Each hydraulic cylinder of a demolition robot needs a mouth on its barrel that holds the screwed gland, and at eight cylinders a machine that makes 480 a year. Measured from the gland's outer face, the gland has a 6 mm head, an M53 x 1.5 thread down to 20 mm and a 50 mm nose down to 38, with an O-ring between 30.6 and 34; the barrel, a steel tube 57.15 mm outside and 50 inside, ends at 42 mm and is joined permanently. The load-holding valve lets the pressure behind the gland rise to 25 MPa, which pushes it outward with 37 kN, and a guard's sliders pass along the outside at 57.7 mm diameter.

The barrel's wall is 3.6 mm, and a thread cut straight into it would lie on the honed tube's end. A separate collar, turned from S355 tube and welded on, can be threaded on the lathe in a short, stiff piece. At 480 a year it is worth one common size.

It is 36 mm long, from the gland's head to the barrel's end, and 56.95 mm outside, so the sliders pass the collar itself. They have to pass its weld too, and leave only 0.3 mm over the barrel: with a square end the bead would stand on top of the joint and stop them. So the end at the barrel has an outside bevel of 45°, 2.5 mm deep into its 3.5 mm wall. The first run melts the 1 mm left at the bore, and the weld fills the wall and is dressed flush with the barrel. The thread leaves a wall of 2 mm, which is 341 mm². With 37 kN that gives 108 MPa, well inside the steel's strength. The O-ring sits deeper than the thread, so this thin wall carries pull but no oil pressure.

Below the thread a short cone leads the O-ring from 51.4 mm into the 50 mm bore without a cut. That bore is honed together with the barrel after welding, so the step and the weld's distortion go.

The part in CadQuery (millimetres):

```python
"""Barrel collar 50. Welded to the barrel's mouth; it carries the gland's thread and the seat of its O-ring. z = 0 is the gland's outer face."""

import cadquery as cq

BORE = 50
BARREL_D = 57.15
GLAND_HEAD = 6
GLAND_THREAD = 53
GLAND_PITCH = 1.5
COLLAR_LENGTH = 36
WELD_BEVEL = 2.5  # at 45 degrees; the weld in it is dressed flush, as a guard's sliders pass over it

rim, r, seat, top = BARREL_D / 2 - 0.1, GLAND_THREAD / 2, BORE / 2, -GLAND_HEAD

result = (
    cq.Workplane("XZ")
    .polyline([
        (seat, top - COLLAR_LENGTH),
        (rim - WELD_BEVEL, top - COLLAR_LENGTH),
        (rim, top - COLLAR_LENGTH + WELD_BEVEL),
        (rim, top),
        (r, top),
        (r, top - 18),
        (min(seat + 1, r - 0.54 * GLAND_PITCH), top - 18),
        (seat, top - 21),
    ])
    .close()
    .revolve(360, (0, 0, 0), (0, 1, 0))
)
```
